Close the front of a housing on a fire nozzle. A bright sleeve, 74 across, slides 16 mm through it along the jet; spray and grit should stay outside as far as possible.

The housing's wall is 1.5 thick. Outside, it follows a 50 radius about the jet and a 26 radius about a point 68 to one side, joined by tangents. Two tubular posts, 8 across, end level with the wall. They stand 48 toward that same side and 24 to either side of the centre line, each with an M4 screw down its middle, into the plate on which wall and posts stand. Only these two screws hold the housing down.

At the end of its stroke a yoke on the sleeve runs against your part from within, with up to 1 kN. The push comes in line with the yoke's drive screw, which lies on that point 68 to one side. Yearly need: 150.

A flat laser-cut sheet does it, in 1.5 mm 304 to weld to the wall and stay bright in the wet. Its edge matches the wall's outside, so the weld runs along a flush corner.

The sleeve's hole is 75. Half a millimetre all round keeps the sleeve from scraping, and leaves a slit of only 117 mm² for spray. Between hole and outer edge 12.5 of sheet remains, of which the wall backs the outermost 1.5.

Two 4.5 holes sit over the posts. Through them the screws take the yoke's push. It comes 20 beyond their line, so the housing would tip on the far edge of its wall, 98 from the screws and 118 from the push: 1,000 × 118 / 98 = 1,204 N, which is 602 N each, or 69 MPa in M4. The posts keep the sheet from being drawn inward as the screws are tightened. No folds or ribs are needed, and the inside stays flat for the yoke to meet.

The part in build123d (millimetres):

```python
"""Shroud front."""

import math
from build123d import *

SIDES = (-1, 1)
CLEAR = {3: 3.4, 4: 4.5, 5: 5.5, 6: 6.6, 8: 9, 10: 11, 12: 13}  # ISO 273 holes
NOZZLE_R = 50
ACTUATOR_X = -68
ACTUATOR_R = 26
SLEEVE_D = 74
SHROUD_T = 1.5
SHROUD_SCREWS = [(-48, s * 24) for s in SIDES]


def pear(r, small_r):
    """Two rounds, on the jet's axis and on the actuator's, and their tangents."""
    lean = 180 - math.degrees(math.acos((r - small_r) / -ACTUATOR_X))
    big, small = polar(r, lean), Vector(ACTUATOR_X, 0) + Vector(polar(small_r, lean))
    with BuildSketch() as outline:
        with BuildLine():
            ThreePointArc((big[0], -big[1]), (r, 0), big)
            Line(big, small)
            ThreePointArc(small, (ACTUATOR_X - small_r, 0), (small.X, -small.Y))
            Line((small.X, -small.Y), (big[0], -big[1]))
        make_face()
    return outline.sketch


with BuildPart() as front:
    extrude(pear(NOZZLE_R, ACTUATOR_R), amount=SHROUD_T)
    Hole(SLEEVE_D / 2 + 0.5)
    with Locations(*SHROUD_SCREWS):
        Hole(CLEAR[4] / 2)

result = front.part
```
